Job: the hinge pin of a rocker that lowers two castors and lifts one half of a robot off the ground.

Datum is the robot's centre line, with the pin lying across it. Two frame plates hold it, each 6 mm thick with a 20.1 mm hole; their outer faces are 226 mm either side. Between them turns the rocker, on two plastic bushes of 20 mm bore, which reach from 198 to 219.5 mm on each side. The rocker swings 50 degrees, a few times an hour. The worst load is 3.9 kN on one bush, while a full robot is being raised. The pin goes in from the side after the rocker is in place, and must come out again for service. Spray and wash water reach it. 240 a year.

One pin right through keeps both bushes in line, and it can be pushed in from the side.

The load sits close to the plates. From the middle of a bush to the middle of its plate is 14 mm, so 3.9 kN bends the pin by 55 N m. At 19.95 mm diameter that is 71 MPa, which stainless 304 bears. Stainless also matters for the bushes, since rust would soon scour the plastic. The pin is ground to 19.95 for a smooth running fit.

For holding it I use a circlip outside each plate. The grooves are 19 mm in diameter and 1.3 wide, and begin 226.8 from the middle, 0.8 clear of the plates, so that paint and weld scatter don't stop the rings going in. The pin is 464 long, which leaves about 4 mm beyond each groove. Both ends have a 1 mm chamfer to lead through bushes and plates. Bright bar is grooved on the lathe, then ground centreless.

CAD program (CadQuery, mm):

```python
"""Pivot pin. Grooves for DIN 471 20 x 1.2 circlips."""

import cadquery as cq

TUBE = 40
LONG_X = 200
PIVOT_D = 19.95
PIVOT_L = 464
PIVOT_PLATE_T = 6
CLIP_X = LONG_X + TUBE / 2 + PIVOT_PLATE_T + 0.8
CLIP_GROOVE = (19, 1.3)  # DIN 471 for a 20 shaft


ring = (
    cq.Workplane("XY", origin=(0, 0, CLIP_X))
    .circle((PIVOT_D + 2) / 2)
    .circle(CLIP_GROOVE[0] / 2)
    .extrude(CLIP_GROOVE[1])
)

result = (
    cq.Workplane("XY")
    .cylinder(PIVOT_L, PIVOT_D / 2)
    .edges("%CIRCLE")
    .chamfer(1)
    .cut(ring)
    .cut(ring.mirror("XY"))
)
```
